- Stiff floor of a piano sustain pedal, under a plastic base that is too soft to carry a stamp by itself.
- Datum: x from the pedal's heel. The base's skirt leaves a space 245 mm long and 71 mm wide, with inside radii of 22.5 mm at the toe and 3.5 mm at the heel. The base's ribs rest on the plate.
- 3.5 mm screws come up through the plate at x = 12 and 80, 47 mm apart across.
- Two rubber soles, 22 x 48 mm, are stuck underneath at x = 27 and 226.
- Load: a 250 N stamp at x = 223. The pedal's stop passes it to the base at x = 112, and the front sole pushes back with 246 N. Count nothing from the plastic.
- It may stand on a damp floor. 30,000 a year.

Between stop and front sole the plate is a cantilever: 246 N x 114 mm = 28 N·m. A flat plate 70 mm wide and 3 mm thick has 105 mm³ of section modulus, so it sees 267 MPa. That is under the 355 MPa yield of S355 steel. Mild steel at 235 MPa would bend, and so would S355 at 2.5 mm, with 385 MPa.

I keep the plate flat; the rubber soles need flat faces, and ribs or flanges would need room that the base has not got. The outline follows the skirt with 0.5 mm of play: 244 x 70 mm, with 22 mm radii at the toe and 3 mm at the heel.

Four 4 mm holes clear the screws. They are wider than the plate is thick, so outline and holes can be blanked and pierced in one stroke. Zinc plating protects it from a damp floor.

CAD program (CadQuery, mm):

```python
"""Sole plate."""

import cadquery as cq

PEDAL_L = 250
PEDAL_W = 76
PEDAL_WALL = 2.5
HEEL_R = 6
TOE_R = 25
SOLE_PLATE_T = 3
SOLE_INSET = PEDAL_WALL + 0.5
PEDAL_SCREWS = [(x, y) for x in (12, 80) for y in (-23.5, 23.5)]


def pedal_plate(inset, thickness):
    return (
        cq.Workplane("XY")
        .center(PEDAL_L / 2, 0)
        .rect(PEDAL_L - 2 * inset, PEDAL_W - 2 * inset)
        .extrude(thickness)
        .edges("|Z and >X")
        .fillet(TOE_R - inset)
        .edges("|Z and <X")
        .fillet(HEEL_R - inset)
    )


screw_holes = cq.Workplane("XY").pushPoints(PEDAL_SCREWS).circle(4 / 2).extrude(SOLE_PLATE_T)

result = pedal_plate(SOLE_INSET, SOLE_PLATE_T).cut(screw_holes)
```
